This part joins the four motors of a 151 g racing quadcopter and carries all its other gear; 2,000 are needed a year by a shop that cannot cut carbon laminate. From its centre, the motors sit at 70 mm, 40° from the cross axis, each on four M2 screws on a 9 mm circle at 45° to the radius, round a shaft clip needing 4.5 mm; M2 board posts stand 18 mm ahead, behind and to each side, a smaller board uses a 16 mm square, a USB socket looks down through the middle, the board's capacitor points two bare live legs down at the plate 3.6 mm either side at 12.8 mm behind, and M2 standoffs stand 7.6 mm either side at 19 mm ahead and 7 mm either side at 43.5 mm behind, their screws coming up through a soft pouch that must carry no preload. Each motor lifts 2.9 N, a crash puts 60 N on one without leaving a bend, and bare-laid motor wires cross the top face.

The crash load decides material and thickness. Each arm is about 12.6 mm wide where it leaves the deck, 54 mm from the motor. At 2 mm thick, 60 N gives 60 × 54 / 8.4 = 386 MPa, which 7075-T6 aluminium stands at about 500 MPa; 1.5 mm would not.

A flat outline suits routing from sheet, with drilling and tapping in the same set-up. The arms taper slightly and widen into pads round the motor screws. The deck is a square turned 45°, so its side corners become lugs for the side posts.

The standoff holes are tapped M2. Each standoff locks against the plate on its own screw, and the pouch is not squeezed. A 16 mm central opening clears the USB socket, a 9 × 4.4 mm slot leaves no metal under the capacitor's legs, and a 13 × 10 mm window lightens the tail. Inside corners have a 1.5 mm radius for the cutter, and the top edges are chamfered 0.2 mm to spare the wires.

CAD program (FreeCAD, mm):

```python
"""Base plate."""

import math

import FreeCAD as App
import Part
from FreeCAD import Vector

WHEELBASE = 140
MOTOR_R = WHEELBASE / 2
SWEEP = 40  # arms, from the cross axis
ARM_ANGLES = (SWEEP, 180 - SWEEP, 180 + SWEEP, 360 - SWEEP)
M2 = 2
M2_CLEAR = 2.2
FRONT_X, FRONT_Y = 7.6, -19
REAR_X, REAR_Y = 7, 43.5
FRONT_STANDOFFS = [(FRONT_X, FRONT_Y), (-FRONT_X, FRONT_Y)]
REAR_STANDOFFS = [(REAR_X, REAR_Y), (-REAR_X, REAR_Y)]
STANDOFFS = FRONT_STANDOFFS + REAR_STANDOFFS
POST_R = 18  # 25.5 x 25.5 board pattern, turned 45 degrees
SPINE_POSTS = [(0, -POST_R), (0, POST_R)]
SIDE_POSTS = [(POST_R, 0), (-POST_R, 0)]
POSTS = SPINE_POSTS + SIDE_POSTS
STACK = 16  # 16 x 16 board pattern
PLATE_T, PLATE_EDGE = 2, 0.2
ARM_ROOT_HALF, ARM_END_HALF = 6.5, 5.8
PAD_ROOT, PAD_HALF, TIP_R, TIP_HALF = 60.2, 10.4, 81.5, 3.9
MOTOR_PCD, MOTOR_CLEAR = 9, 4.5  # 9 mm four-hole motor pattern, and room for the shaft's clip
FRONT, REAR = -21.7, 46.5  # ends of the plate's spine
BOW_HALF, TAIL_HALF, TAIL_ROOT_HALF = 10.2, 10.9, 12.5
DECK_SIDE, LUG_R = 31.5, 3
WINDOW_W, WINDOW_L, WINDOW_Y = 13, 10, 33.5
CENTRE_HOLE, DECK_SLOT_W, DECK_SLOT_L, DECK_SLOT_Y = 16, 9, 4.4, 12.8
PLATE_CORNER_R = 1.5

Z = Vector(0, 0, 1)


def mirrored(half):
    """A closed outline from its +x half."""
    return half + [(-x, y) for x, y in reversed(half) if x]


def prism(points):
    """A closed outline, extruded down through the plate's thickness."""
    corners = [Vector(x, y, 0) for x, y in points]
    return Part.Face(Part.makePolygon(corners + corners[:1])).extrude(Vector(0, 0, -PLATE_T))


def opening(width, length, y):
    """A rectangular cutter, centred on the spine at y."""
    return Part.makeBox(width, length, PLATE_T + 2, Vector(-width / 2, y - length / 2, -PLATE_T - 1))


def hole(x, y, diameter):
    """A round cutter through the plate."""
    return Part.makeCylinder(diameter / 2, PLATE_T + 2, Vector(x, y, -PLATE_T - 1))


def upright(shape):
    """The edges that run through the plate's thickness."""
    return [e for e in shape.Edges if e.BoundBox.ZLength > PLATE_T / 2]


deck = Part.makeBox(DECK_SIDE, DECK_SIDE, PLATE_T, Vector(-DECK_SIDE / 2, -DECK_SIDE / 2, -PLATE_T))
deck = deck.makeFillet(LUG_R, upright(deck))
deck.rotate(Vector(0, 0, 0), Z, 45)  # its side corners are the lugs for the board's posts

spine = prism(mirrored([(BOW_HALF, FRONT), (BOW_HALF, 0), (TAIL_ROOT_HALF, 0), (TAIL_HALF, REAR)]))
arm = prism(mirrored([(ARM_ROOT_HALF, 0), (ARM_END_HALF, PAD_ROOT), (PAD_HALF, MOTOR_R), (TIP_HALF, TIP_R)]))
arms = [arm.rotated(Vector(0, 0, 0), Z, angle - 90) for angle in ARM_ANGLES]

plate = deck.multiFuse([spine] + arms).removeSplitter()
plate = plate.cut([
    opening(WINDOW_W, WINDOW_L, WINDOW_Y),
    opening(DECK_SLOT_W, DECK_SLOT_L, DECK_SLOT_Y),
    hole(0, 0, CENTRE_HOLE),  # the board's USB socket looks down through it
])

plate = plate.makeFillet(PLATE_CORNER_R, [e for e in upright(plate) if abs(e.CenterOfMass.y) > LUG_R])
top = max(plate.Faces, key=lambda f: f.CenterOfMass.z)
plate = plate.makeChamfer(PLATE_EDGE, top.Edges)  # spares the wires

holes = []
for angle in ARM_ANGLES:
    x = MOTOR_R * math.cos(math.radians(angle))
    y = MOTOR_R * math.sin(math.radians(angle))
    holes.append(hole(x, y, MOTOR_CLEAR))
    for turn in (45, 135, 225, 315):
        a = math.radians(angle + turn)
        holes.append(hole(x + MOTOR_PCD / 2 * math.cos(a), y + MOTOR_PCD / 2 * math.sin(a), M2_CLEAR))
holes += [hole(x, y, M2_CLEAR) for x, y in POSTS]
# tapped M2: each standoff locks on its screw against the plate, so the pouch carries no preload
holes += [hole(x, y, M2) for x, y in STANDOFFS]
holes += [hole(x, y, M2_CLEAR) for x in (-STACK / 2, STACK / 2) for y in (-STACK / 2, STACK / 2)]

result = plate.cut(holes)
Part.show(result)
```
